Please design the bottom of a hydraulic oil tank that sits across two frame rails in an engine bay.

From the tank's centre: the tank's walls are 2 mm sheet with a footprint of 680 (x) by 280 (y), to be welded on all round. The rails are 60 wide, run along y at x ±190, and have M8 threads at y ±156. The tank must be fixed from above, because nothing can be reached below.

Two threaded bosses are welded underneath, 50 mm outside with a 41.6 mm spigot: the drain at x −262, y −60, and a return for leakage oil at x 60, y 110.

Full, the tank weighs about 95 kg and holds 420 mm of oil. Reckon with three times its weight on rough ground. 80 a year.

The base has to be the tank's floor and its feet at once, so it is one flat plate that stands out beyond the walls. At 4 mm it is twice as thick as the walls, because it spans the 320 mm between the rails. Three times the oil's pressure is 11 kPa: 0.011 × 320² / 12 = 94 N mm per mm, or 35 MPa.

It measures 696 × 340. That leaves an 8 mm ledge for the weld at the ends, and 30 mm front and back for the screws. Their four 9 mm holes stand 16 mm outside the walls, so a socket reaches them from above.

The two 42 mm holes locate the bosses while they're welded. Both bosses clear the rails, the drain by 17 mm.

S235 is laser-cut, and the plate is powder-coated with the finished tank.

The model, in FreeCAD:

```python
"""Oil tank base."""

import FreeCAD as App
import Part
from FreeCAD import Vector

HEAVY = 4
RAIL_X = 190
M8_HOLE = 9
OIL_TANK = (680, 280, 420)
OIL_TANK_BOLTS = (-156, 156)
OIL_DRAINS = [(-262, -60), (60, 110)]
BOSS_SPIGOT = 42


def circles(points, d):
    return [Part.Face(Part.Wire(Part.makeCircle(d / 2, Vector(x, y, 0)))) for x, y in points]


def pierce(part, sketch, depth=6):
    """Cuts a sketch through the sheet that it lies on."""
    normal = Vector(0, 0, 1)
    return part.cut([face.translated(normal * -depth).extrude(normal * (2 * depth)) for face in sketch])


def both(half):
    return (-half, half)


def make_oil_tank_base():
    length, width = OIL_TANK[0] + 16, 2 * OIL_TANK_BOLTS[1] + 28
    part = Part.makeBox(length, width, HEAVY, Vector(-length / 2, -width / 2, 0))
    corners = [e for e in part.Edges if abs(e.CenterOfMass.z - HEAVY / 2) < 1e-6]
    part = part.makeFillet(8, corners)
    part = pierce(part, circles([(x, y) for x in both(RAIL_X) for y in OIL_TANK_BOLTS], M8_HOLE))
    part = pierce(part, circles(OIL_DRAINS, BOSS_SPIGOT))
    return part


result = make_oil_tank_base()
Part.show(result)
```
